Under the cabin floor of an electric aircraft, a 5.6 kg contactor box has to hang from the main cross beam, lower than the battery modules on both sides. Datum: the middle of the beam's flat underside.

- The beam is welded aluminium, 38.1 mm wide, and runs across the aircraft.
- The box's top lies 89.2 mm below the datum. Two M6 screws come up through it, 150 mm to each side of the middle, and reach 6 mm beyond its top.
- Battery modules stand 22 mm ahead of and behind the beam's centre line, down to 86.2 mm.
- A 5 mm vent in the middle of the beam's underside stays open.
- Landing load 3.3 g. The box must come off from below without a second spanner.
- 25 a year.

The gap between the modules is 44 mm, so a strip as wide as the beam, 38.1 mm, passes with about 3 mm on each side. I bend it to a channel 340 mm long and 89.2 mm high, and weld its two legs under the beam. The vent lies open between them.

The load hardly matters: 5.6 × 9.81 × 3.3 = 181 N, half on each leg. At a 17 mm lever that makes about 6 MPa. Thread length sets the thickness. In 6.35 mm plate the screws find a full 6 mm of M6, so no loose nuts are needed.

The alloy is 5052-H32, which bends cold and welds well. The inside radius is 8 mm. The holes are tapped 150 mm out, just short of the bends, where the lever to the legs is shortest.

The model, in build123d:

```python
"""Box strap. z = 0 is its underside, which lies on the box's top; the datum under the beam is at z = 89.2, and x runs along the beam."""

from build123d import *

FLOOR_Z = -370
CROSS_W = 38.1
CROSS_H = 152.4
CROSS_LOW = FLOOR_Z - CROSS_H
PLATE = 6.35
BEAM = 38.1
CELL_H = 200
CELL_TOP = FLOOR_Z - BEAM
FIRE_T = 0.5
MODULE_TOP = CELL_TOP - FIRE_T
BOX_TOP = MODULE_TOP - CELL_H - 3
BOX_BOLTS = [(0, -150), (0, 150)]
BOX_STRAP, BOX_STRAP_BEND = 340, 8
DOWN = (Align.CENTER, Align.CENTER, Align.MAX)


def at_height(points, z):
    return [(x, y, z) for x, y in points]


def drill(d, depth):
    """A hole down from each of the current places."""
    Cylinder(d / 2, depth, align=DOWN, mode=Mode.SUBTRACT)


BOX_STRAP_LINE = [(BOX_STRAP / 2, CROSS_LOW - BOX_TOP), (BOX_STRAP / 2, 0), (-BOX_STRAP / 2, 0), (-BOX_STRAP / 2, CROSS_LOW - BOX_TOP)]
BOX_STRAP_HOLES = [(y, x) for x, y in BOX_BOLTS]


def folded(line, thickness, radius, width):
    """A strip folded along the points (x, z), which lie on one of its faces; the metal lies to the right of their way."""
    points = [Vector(*p) for p in line]
    ways = [(b - a).normalized() for a, b in zip(points, points[1:])]
    normals = [Vector(w.Y, -w.X) for w in ways]
    inner = [points[0] + normals[0] * thickness] + [p + (m + n) * (thickness / (1 + m.dot(n))) for p, m, n in zip(points[1:], normals, normals[1:])] + [points[-1] + normals[-1] * thickness]
    with BuildPart() as strip:
        with BuildSketch(Plane.XZ) as section:
            Polygon(*[(p.X, p.Y) for p in points + inner[::-1]], align=None)
            for k in range(1, len(points) - 1):
                left = ways[k - 1].cross(ways[k]).Z > 0
                for corner, r in ((points[k], radius + thickness * (not left)), (inner[k], radius + thickness * left)):
                    fillet(section.vertices().sort_by_distance(corner)[0], r)
        extrude(amount=width / 2, both=True)
    return strip.part


with BuildPart() as strap:
    add(folded(BOX_STRAP_LINE, PLATE, BOX_STRAP_BEND, CROSS_W))
    with Locations(*at_height(BOX_STRAP_HOLES, PLATE)):
        drill(6, PLATE)

result = strap.part
```
